Between a 3 mm steel deck, 178 x 250, and the welded plate below it, a vacuum lifter needs an airtight and rainproof joint. Counting from the deck's centre, with Y toward the operator, the lower plate has a 132 x 82 reservoir mouth at y -12 with 8 mm corners, a 30 mm lamp hole at y 60 and a fitting 20 mm across its corners at y -99. Twelve M5 screws pass at (±81, ±27), (±81, ±87) and (±44, ±78). The mouth is at 0.8 bar below atmosphere and everything around it is at air pressure. The thin deck bends between its screws, and the lower plate is as flat as welding leaves it. Production is 400 a year.

A thin deck and a welded seat call for something soft. I choose closed-cell EPDM sponge, 2 mm thick and squeezed to 1.3. Solid rubber would need far more force for the same squeeze, and the deck would lift between its screws. Closed cells keep air and water from creeping through the sheet, and EPDM stands weather.

The outline is 178 x 248, 1 mm inside the deck at front and back. The mouth and the lamp hole repeat the plate's openings, so no loose edge hangs into the reservoir. The screws get 6 mm holes and the fitting a 24 mm one. Between the mouth and the nearest screw hole there are still 12 mm of sponge, the narrowest path for a leak into the reservoir. Rain has only 5 mm to cross from the gasket's ends to the outer screw holes, so the screws go in with thread locker, which also seals their threads.

One steel-rule die cuts outline and holes together, which keeps all twelve screws in register.

The model, in build123d:

```python
"""Gasket. Closed-cell EPDM sponge, soft enough to follow the deck between its screws."""

from build123d import *

THIN = 2
HALF_WIDTH = 125
TANK_Y = -12
TANK_MOUTH = (132, 82)
DECK_HALF = 89
DECK_SCREWS = [(sx * x, sy * y) for x, y in ((81, 27), (81, 87), (44, 78)) for sx in (-1, 1) for sy in (-1, 1)]
LAMP_Y = 60
VALVE_IN_Y = -99


def deck_openings():
    """What the lower plate and the gasket both leave open: the reservoir and the lamp's nut."""
    with BuildSketch(mode=Mode.PRIVATE) as sketch:
        with Locations((0, TANK_Y)):
            RectangleRounded(*TANK_MOUTH, 8)
        with Locations((0, LAMP_Y)):
            Circle(15)
    return sketch.sketch


with BuildPart() as part:
    with BuildSketch():
        RectangleRounded(2 * DECK_HALF, 2 * HALF_WIDTH - 2, 2)
        add(deck_openings(), mode=Mode.SUBTRACT)
        with Locations(DECK_SCREWS):
            Circle(3, mode=Mode.SUBTRACT)
        with Locations((0, VALVE_IN_Y)):
            Circle(12, mode=Mode.SUBTRACT)
    extrude(amount=THIN)

result = part.part
```
